This is the upper half of a pair of tailor's scissors: cutting edge, shank, and a core for the finger handle. We need 200,000 a year.

Datum: pivot at the origin, tip towards -X, own edge towards +Y, inner face on z = 0, body on +z.

- The opposing edge, closed, runs through (-131, -0.6), (-73, -6) and (-12, -9). The edges must overlap about 1.2 mm at the tips and touch only where they cross.
- The opposing inner face is flat from x = 8.5 back, and hollowed 0.25 mm ahead of that.
- An M6 x 0.75 screw is fixed in this part. A thin nut, 10 mm across flats, locks on the outside.
- A spring presses the halves together with 80 N at the pivot.
- A plastic handle, at least 11 mm thick and centred on z = 0, surrounds a finger opening from x = 48 to 122. Its bar nearest the thumb is 9.5 mm deep at x = 68.
- A 250 N squeeze, as far back as x = 120, must not bend it.
- Damp workrooms; regular resharpening.

The part needs a hard, rustproof edge and a tough shank in one piece, so I stamp it from 3.2 mm stainless 420 strip, harden it and then grind it.

The edge mirrors its partner's arc. A 24-degree bevel thins the blade and a 55-degree one cuts. The inner face is hollowed 0.25 mm up to x = 8.5 and falls away 0.7 degrees behind the edge, so the spring can bring the edges to bear at their crossing.

At the pivot 2.85 mm of steel remains. After the 0.3 mm countersink, that holds 3.4 pitches of thread. It is tapped before hardening.

From x = 24.5 the shank is offset to centre the core on z = 0. The core is a closed ring, 1.5 mm inside the plastic's edges, with three lands that reach the surface and locate it in the mould. Only ahead of x = 68 is its edge towards the thumb bare, standing about 2 mm out of the plastic. Its bar nearest the thumb is slimmest near x = 54, about 5.4 mm deep. Carrying the load alone, it sees 250 x 66 / (3.2 x 5.4² / 6) = 1,060 MPa, below the yield of hardened steel.

The part in OpenSCAD (millimetres):

```openscad
// Finger blade.

$fn = 96;
eps = 0.01;

LENGTH = 260;
STRIP = 3.2;
FACE_STOCK = 0.1;
BLADE = STRIP - FACE_STOCK;
EDGE = [[-131, 0.6], [-73, 6], [-12, 9]];    // the cutting edge, an arc from tip to heel; the opposing blade's edge and bevels are the same
EDGE_STOCK = 0.5;
EDGE_END = -15.5;
BEVEL_END = -12.5;
TIP_RADIUS = 0.9;
EDGE_ANGLE = 55;
BEVEL_ANGLE = 24;
EDGE_LAND = 0.5;          // the wide bevel's height at the edge
HEEL_STEP = 0.2;          // its step up to the unsharpened heel
BOW = 0.25;               // the hollow's depth on y = 0
BOW_FROM = -130;          // where it starts
BOW_FULL = -75;           // where it is full
RELIEF_ANGLE = 0.7;
RIDE = 8.5;               // where the flat ride begins
RIDE_RAMP = 3.5;          // the hollow's run-out up to it
HOLLOW_REACH = 16;        // the hollow's reach past both sides
HOLLOW = [[2 * BOW_FROM - BOW_FULL, -BOW], [BOW_FULL, BOW], [RIDE - RIDE_RAMP, BOW], [RIDE + RIDE_RAMP, -BOW]];
CRANK_ANGLE = 10;
CRANK_RADIUS = 10;
CRANK = BLADE - STRIP / 2;    // brings the middle of the tang onto the plane of the inner face
RIDE_GAP = 1.5;               // from the end of the ground inner face to the crank
COVER = 1.5;                  // plastic over the tang's edges
NOTCH_RADIUS = 1;             // the corners between its lands
LAND = 5.5;
LAND_PITCH = 11;
LAND_PROUD = 0.1;

BACK = [[-131, -0.9], [-125, -3.6], [-115.5, -5.6], [-91.5, -7.6], [-54, -8.8], [-16, -9.2], [0, -9],
        [12, -8], [23.5, -7.5], [34.5, -10], [48.5, -15.8], [58, -18.5], [68, -19.8]];
NECK = [[-4, 10.2], [3, 10.5], [8.5, 9.3], [15.5, 6.7], [26, 4.9], [36, 6.2], [45.4, 9.6]];
CRANK_START = 24.5;
FIRST_LAND = 7;
LANDS = 3;
COVERED = 16;
// the loop: a point on its outside and one on its inside
ROWS = [[68, -19.7, 68.5, -10.2], [71.5, -20.4, 72, -10], [79, -22, 79, -10.3],
        [89.5, -25, 90.5, -12.5], [101, -28.5, 103.5, -16.5], [111.5, -31.5, 111.5, -19.5],
        [119.5, -31.5, 115.5, -19.5], [124.5, -26, 119, -17.5], [127.5, -17.5, 121.5, -13.5],
        [129, -4, 122, -4.5], [123.5, 6.5, 117.5, 3], [112, 14, 108.5, 8],
        [96.5, 18.5, 94, 12], [79, 21, 79.5, 12.5], [67, 19, 68, 11],
        [54.5, 14.5, 57.5, 8], [45.5, 9.5, 51.5, 4.5], [40.5, 2, 48.5, -1],
        [41.5, -7.5, 49.5, -7], [47, -13, 53, -10], [55.5, -16, 57.5, -11],
        [61.5, -17, 62, -11], [65.5, -17.7, 65.5, -10.5], [66.7, -19, 67, -10.3]];
MOUTH = 6.6;
THREAD = 6;

BEVELS = [[BEVEL_END, EDGE_LAND + HEEL_STEP, BEVEL_ANGLE], [EDGE_END, EDGE_LAND, BEVEL_ANGLE], [EDGE_END, 0, EDGE_ANGLE]];

function reverse(list) = [for (i = [len(list) - 1 : -1 : 0]) list[i]];
function closed(list) = concat(list, [list[0]]);

function arc(centre, radius, from, to, steps = 6) =
    [for (i = [0 : steps]) let (a = from + (to - from) * i / steps) centre + radius * [cos(a), sin(a)]];

function circumcentre(p, q, r) =
    let (b = q - p, c = r - p)
    p + [c.y * (b * b) - b.y * (c * c), b.x * (c * c) - c.x * (b * b)] / (2 * cross(b, c));

// The arc of the cutting edge.
EDGE_CENTRE = circumcentre(EDGE[0], EDGE[1], EDGE[2]);
EDGE_RADIUS = norm(EDGE[0] - EDGE_CENTRE);
function edge_point(x) = [x, EDGE_CENTRE.y + sqrt(pow(EDGE_RADIUS, 2) - pow(x - EDGE_CENTRE.x, 2))];
function edge_angle(x) = let (p = edge_point(x) - EDGE_CENTRE) atan2(p.y, p.x);

// Distance travelled from the first point to each point.
function travelled(points) =
    [for (i = 0, s = 0; i < len(points);
          s = s + (i + 1 < len(points) ? norm(points[i + 1] - points[i]) : 0), i = i + 1) s];

// The slope at the first point of the cubic through the first four.
function end_slope(p, t) =
    let (a = (p[1] - p[0]) / (t[1] - t[0]),
         b = (p[2] - p[1]) / (t[2] - t[1]),
         c = (p[3] - p[2]) / (t[3] - t[2]),
         ab = (b - a) / (t[2] - t[0]),
         bc = (c - b) / (t[3] - t[1]))
    a + (t[0] - t[1]) * ab + (t[0] - t[1]) * (t[0] - t[2]) * (bc - ab) / (t[3] - t[0]);

// Slopes of the smooth cubic spline through all points, from its first slope d to its last.
function slopes(p, t, d, last, c = 0, i = 1) =
    i == len(p) - 1 ? [d - c * last, last] :
    let (g = t[i] - t[i - 1],
         h = t[i + 1] - t[i],
         w = 2 * (g + h) - h * c,
         r = 3 * (h / g * (p[i] - p[i - 1]) + g / h * (p[i + 1] - p[i])),
         rest = slopes(p, t, (r - h * d) / w, last, g / w, i + 1))
    concat([d - c * rest[0]], rest);

function curve(p, t, m, steps = 10) = concat(
    [for (i = [0 : len(p) - 2], k = [0 : steps - 1])
        let (s = k / steps, h = t[i + 1] - t[i])
        (1 + 2 * s) * pow(1 - s, 2) * p[i] + s * pow(1 - s, 2) * h * m[i]
        + s * s * (3 - 2 * s) * p[i + 1] - s * s * (1 - s) * h * m[i + 1]],
    [p[len(p) - 1]]);

function spline(points) =
    let (t = travelled(points))
    curve(points, t, slopes(points, t, end_slope(points, t), end_slope(reverse(points), reverse(t))));

// The curve parameter of each row, measured round the middle of the loop.
STATIONS = travelled(closed([for (r = ROWS) [(r[0] + r[2]) / 2, (r[1] + r[3]) / 2]]));

// A closed curve round the loop, through one point for each row.
function contour_slopes(points) = let (m = end_slope(points, STATIONS)) slopes(points, STATIONS, m, m);
function contour(points, steps = 10) = curve(points, STATIONS, contour_slopes(points), steps);

// Points of a contour, moved to its left by the gap.
function beside(points, gap) =
    let (m = contour_slopes(points))
    [for (i = [0 : len(points) - 1]) points[i] + gap * [-m[i].y, m[i].x] / norm(m[i])];

// The point and the direction at a distance along a path.
function along(path, distance, i = 0) =
    let (step = path[i + 1] - path[i], d = norm(step))
    distance <= d ? [path[i] + step * distance / d, atan2(step.y, step.x)] : along(path, distance - d, i + 1);

outer = closed([for (r = ROWS) [r[0], r[1]]]);
inner = closed([for (r = ROWS) [r[2], r[3]]]);
rim = contour(outer, 50);
covered = beside(outer, COVER);
edge_steps = 30;
bevel_steps = 20;

// Blade, shank and loop, with sharp corners and without lands.
body = concat(
    spline(BACK),
    spline([for (i = [0 : COVERED]) covered[i]]),
    reverse(spline(concat([EDGE[2] + [0, EDGE_STOCK]], NECK))),
    [for (i = [edge_steps - 1 : -1 : 0])
        edge_point(EDGE[0].x + (EDGE[2].x - EDGE[0].x) * i / edge_steps) + [0, EDGE_STOCK]]);

module rounded_tip() {
    intersection() {
        polygon(body);
        union() {
            offset(r = TIP_RADIUS) offset(delta = -TIP_RADIUS) polygon(body);
            translate([EDGE[0].x + TIP_RADIUS, -LENGTH / 2]) square(LENGTH);
        }
    }
}

module lands() {
    for (k = [0 : LANDS - 1]) {
        at = along(rim, FIRST_LAND + k * LAND_PITCH);
        translate(at[0]) rotate(at[1])
            translate([-LAND / 2, -LAND_PROUD]) square([LAND, LAND_PROUD + 2 * COVER]);
    }
}

// A blade as it is blanked: blade, shank and loop tang, with the lands that locate it in the mould.
module blank() {
    translate([0, 0, -STRIP]) linear_extrude(height = 2 * STRIP) difference() {
        offset(r = -NOTCH_RADIUS) offset(delta = NOTCH_RADIUS) {
            rounded_tip();
            lands();
        }
        polygon(contour(beside(inner, -COVER)));
    }
}

// from the side: the ground inner face, and the crank
module side() {
    start = CRANK_START;
    end = start + CRANK / tan(CRANK_ANGLE);
    setback = (CRANK_RADIUS + STRIP / 2) * tan(CRANK_ANGLE / 2);
    lower = [start - setback, -FACE_STOCK - CRANK_RADIUS];
    upper = [end + setback, STRIP / 2 + CRANK_RADIUS];

    rotate([90, 0, 0]) linear_extrude(height = 2 * LENGTH, center = true) polygon(concat(
        [[-LENGTH, 0], [start - RIDE_GAP, 0], [start - RIDE_GAP, -FACE_STOCK]],
        arc(lower, CRANK_RADIUS, 90, 90 - CRANK_ANGLE),
        arc(upper, CRANK_RADIUS + STRIP, 270 - CRANK_ANGLE, 270),
        [[LENGTH, -STRIP / 2], [LENGTH, STRIP / 2]],
        arc(upper, CRANK_RADIUS, 270, 270 - CRANK_ANGLE),
        arc(lower, CRANK_RADIUS + STRIP, 90 - CRANK_ANGLE, 90),
        [[-LENGTH, BLADE]]));
}

// The section of a bevel's cutter: outwards from the cutting edge, and up.
function wheel(angle) =
    let (slope = tan(angle))
    [[2, -2 * slope], [2, STRIP], [-STRIP / slope, STRIP]];

module bevel(stop, z, angle) {
    section = wheel(angle);
    from = edge_angle(stop);
    to = edge_angle(EDGE[0].x - 3);
    last = 3 * bevel_steps;

    // the section, swept along the edge from heel to tip
    polyhedron(
        points = [for (i = [0 : bevel_steps], p = section)
            let (a = from + (to - from) * i / bevel_steps,
                 q = EDGE_CENTRE + (EDGE_RADIUS + p.x) * [cos(a), sin(a)])
            [q.x, q.y, z + p.y]],
        faces = concat(
            [[2, 1, 0], [last, last + 1, last + 2]],
            [for (i = [0 : 3 : last - 3], j = [0 : 2])
                let (k = (j + 1) % 3)
                each [[i + j, i + k, i + 3 + k], [i + j, i + 3 + k, i + 3 + j]]]));

    if (stop == BEVEL_END) {    // the wide bevel runs out at 45 degrees
        heel = edge_point(stop);
        translate([heel.x, heel.y, z]) rotate(from) translate([0, eps, 0]) rotate([90, 0, 0])
            multmatrix([[1, 0, 0, 0], [0, 1, 1, 0], [0, 0, 1, 0], [0, 0, 0, 1]])
                linear_extrude(height = 2 * BLADE) polygon(section);
    }
}

module hollow() {
    rotate([90 - RELIEF_ANGLE, 0, 0])
        linear_extrude(height = 2 * HOLLOW_REACH, center = true) polygon(HOLLOW);
}

// the countersunk hole, entered from the inner face
module drill(hole, entry) {
    rotate_extrude() polygon([
        [0, entry - STRIP], [MOUTH / 2, entry - STRIP], [MOUTH / 2, entry],
        [hole / 2, entry + (MOUTH - hole) / 2], [hole / 2, 2 * STRIP], [0, 2 * STRIP]]);
}

module finger_blade() {
    difference() {
        intersection() {
            blank();
            side();
        }
        for (b = BEVELS) bevel(b[0], b[1], b[2]);
        hollow();
        drill(THREAD, BOW);
    }
}

finger_blade();
```
